Two powder guns ride side by side on a robot's wrist. Design the piece that joins them to the post.

Datum: the point midway between the guns where the post's axis meets the plane of their feet; x runs forward along the guns. The guns lie above that plane, 59 mm to either side. Each foot is flat, 32 mm wide, from x = -12 to 26, with M5 threads 12 deep at x = 4 and 20.

The post is 28.575 mm square. It rises from behind and below at 45 degrees and ends 13.4 mm short of the datum along its axis. Its end has a central M8 thread.

Each gun weighs 0.74 kg, centred at x = 141. The guns must not swing round the post. An earth cable with an M5 ring terminal also needs a place. Powder gets everywhere, so avoid pockets where you can. 200 a year.

The feet need a flat top and the post a face at 45 degrees. A flat bar with bevelled lower edges has both, so the piece is sawn from 6061-T6 stock of 64 x 20 mm, 224 long.

The post enters a slot milled 2.9 mm into the rear bevel and 28.8 mm wide. Its sides stop the guns from swinging; the M8 screw only has to clamp. The screw's head bears on a 15 mm seat cut from above, with 9 mm of metal beneath it. Behind the screw the seat runs out through the bar's top, so only four fifths of the head's ring bear, 55 mm². Tightened to 16 N m, the screw pulls about 10 kN and presses them with 180 MPa, under the alloy's yield of 276 MPa.

Four 5.5 mm holes take the gun screws from below. Between the bevels 33 mm of the underside stays flat, which is room for both rows of heads. The load is light: the two guns lean on the post with 2 × 0.74 × 9.81 × 0.141 = 2 N m.

A blind M5 thread underneath takes the earth terminal, away from falling powder. The bar is tumbled and painted, except at that thread and at its joint faces, which carry the earth connection.

The model, in build123d:

```python
"""Gun bar, drawn in the guns' frame: x runs forward along the guns, z up. The brief's datum lies at (176, 0, 176)."""

import math
from typing import NamedTuple
from build123d import *

PITCH = {3: 0.5, 4: 0.7, 5: 0.8, 6: 1, 8: 1.25, 10: 1.5, 12: 1.75, 16: 2}
CORE = {3: 2.5, 4: 3.3, 5: 4.2, 6: 5, 8: 6.8, 10: 8.5, 12: 10.2, 16: 14}
CLEAR = {3: 3.4, 4: 4.5, 5: 5.5, 6: 6.6, 8: 9, 10: 11, 12: 13.5, 16: 18}
POINT = math.tan(math.radians(20)) / 2  # height of a 140 degree drill point, per diameter
CENTRE = [(0, 0)]


def sin(degrees):
    return math.sin(math.radians(degrees))


def cos(degrees):
    return math.cos(math.radians(degrees))


def top(place, z=0):
    """The face at height z of a frame, looking along its axis."""
    return Plane(place * Pos(0, 0, z))


def under(place, z=0):
    """The face at height z of a frame, looking against its axis."""
    return Plane(place * Pos(0, 0, z) * Rot(180, 0, 0))


HERE = Location()
AHEAD = Plane.YZ.location  # y, z as drawn; its axis is +x


def outline(rounds, inset=0.0):
    """A smooth outline of arcs and their tangents, anticlockwise round circles (x, y, r); a negative r is a hollow."""
    rounds = [(Vector(x, y), r - inset) for x, y, r in rounds]
    if len(rounds) == 1:
        return Wire([Edge.make_circle(rounds[0][1], Plane(rounds[0][0]))])
    ways = []
    for (a, ra), (b, rb) in zip(rounds, rounds[1:] + rounds[:1]):
        ways.append(math.degrees(math.atan2((b - a).Y, (b - a).X) - math.acos((ra - rb) / (b - a).length)))
    at = lambda k, way: rounds[k][0] + Vector(cos(way), sin(way)) * rounds[k][1]
    edges = []
    for k, (before, after) in enumerate(zip(ways[-1:] + ways, ways)):
        sweep = (after - before) % 360 if rounds[k][1] > 0 else -((before - after) % 360)
        edges.append(Edge.make_three_point_arc(at(k, before), at(k, before + sweep / 2), at(k, after)))
        edges.append(Edge.make_line(at(k, after), at((k + 1) % len(rounds), after)))
    return Wire(edges)


def oblong(x0, x1, y0, y1, r):
    """Rounds of a rectangle with corners of radius r."""
    return [(x1 - r, y0 + r, r), (x1 - r, y1 - r, r), (x0 + r, y1 - r, r), (x0 + r, y0 + r, r)]


def slab(rounds, z0, z1, inset=0.0, place=HERE):
    """An upright solid on an outline."""
    return place * Pos(0, 0, z0) * Solid.extrude(Face(outline(rounds, inset)), (0, 0, z1 - z0))


def turned(profile, place=HERE):
    """A solid of revolution from corners (diameter, z); a third number chamfers that corner."""
    return place * Solid.revolve(Face(Wire.make_polygon([(r, 0, z) for r, z in chamfered(profile)])), 360, Axis.Z)


def chamfered(profile):
    """The corners (radius, z) of a turned profile, with its chamfers."""
    points, out = [Vector(p[0] / 2, p[1]) for p in profile], []
    for k, p in enumerate(points):
        if len(profile[k]) > 2:
            out += [p + (q - p).normalized() * profile[k][2] for q in (points[k - 1], points[(k + 1) % len(points)])]
        else:
            out.append(p)
    return [(p.X, p.Y) for p in out]


class Cut(NamedTuple):
    """A machined feature. It starts on `face`, and goes `depth` into the piece at each of its spots.
    kind: face, pocket (size: rounds); bore, seat (a bore that fits; inner: the boss left standing in it); drill, ream, tap."""

    name: str
    kind: str
    face: Plane
    size: object
    depth: float = 0
    spots: list = CENTRE
    inner: float = 0
    lead: float = 0


def room_of(cut):
    """What one spot of a feature takes away, in its face's coordinates."""
    d, depth, lead, sky = cut.size, cut.depth, cut.lead, 60
    if cut.kind in ("face", "pocket"):
        return slab(d, -depth, sky)
    mouth = [(d, -lead), (d + 2 * lead, 0), (d + 2 * lead, 0.01), (d, 0.01)] if lead else []
    if cut.kind in ("bore", "seat"):
        boss = [(cut.inner, 0.01), (cut.inner - 2 * lead, 0.01), (cut.inner - 2 * lead, 0), (cut.inner, -lead)]
        if cut.inner and lead:
            return turned([(cut.inner, -depth), (d, -depth), (d, sky), (cut.inner, sky), *boss])
        return turned([(cut.inner, -depth), (d, -depth), *mouth, (d, sky), (cut.inner, sky)])
    core, deep = drilled(cut)
    step = [(core, -depth), (d, -depth)] if core != d else []
    return turned([(0, -deep - core * POINT), (core, -deep), *step, *mouth, (d, 4), (0, 4)])


def drilled(cut):
    """Diameter and full depth of the drill that makes or opens a hole."""
    if cut.kind == "tap":
        return CORE[cut.size], cut.depth + 2 * PITCH[cut.size]
    return (round(cut.size - (0.1 if cut.size <= 8 else 0.5), 1), cut.depth + 0.6) if cut.kind == "ream" else (cut.size, cut.depth)


def machine(cuts):
    """Takes the features out of the piece that is being built."""
    for kinds in (("face",), ("pocket", "bore"), ("seat",), ("drill",), ("ream", "tap")):
        rooms = [cut.face.location * Pos(*spot) * room_of(cut) for cut in cuts if cut.kind in kinds for spot in cut.spots]
        if rooms:
            add(rooms, mode=Mode.SUBTRACT)


def earth_point(face):
    """A blind thread, bare of paint, for one ring terminal."""
    return Cut("earth point", "tap", Plane(face), 5, 8.4)


GUN_DIP = 45
GUN_SPACING = 118
POST = 28.575
POST_END = 235.5
BAR_LINE, BAR_LENGTH = [(173, 156), (206, 156), (220, 170), (220, 176), (156, 176), (156, 173)], 224
BAR_TOP, BAR_UNDER = BAR_LINE[3][1], BAR_LINE[0][1]
GUN_SCREW_AT = (180, 196)
POST_AXIS = Rot(0, -GUN_DIP, 0) * AHEAD  # in the guns' frame
GUN_SCREWS = [(x, side * GUN_SPACING / 2) for side in (-1, 1) for x in GUN_SCREW_AT]
GUN_EARTH = under(Pos(190, 26) * Rot(0, 0, 90), BAR_UNDER).location
GUN_BAR_CUTS = [Cut("post slot", "pocket", under(POST_AXIS, POST_END), oblong(-POST / 2 - 0.1, POST / 2 + 0.1, -24, 24, 6.5)),
                Cut("post screw", "drill", under(POST_AXIS, POST_END), CLEAR[8], 20),
                Cut("post screw seat", "bore", top(POST_AXIS, POST_END + 9), 15),
                Cut("gun screws", "drill", under(HERE, BAR_UNDER), CLEAR[5], BAR_TOP - BAR_UNDER + 1, GUN_SCREWS),
                earth_point(GUN_EARTH)]

with BuildPart() as bar:
    with BuildSketch(Plane.XZ):
        Polygon(*BAR_LINE, align=None)
    extrude(amount=BAR_LENGTH / 2, both=True)
    machine(GUN_BAR_CUTS)

result = bar.part
```
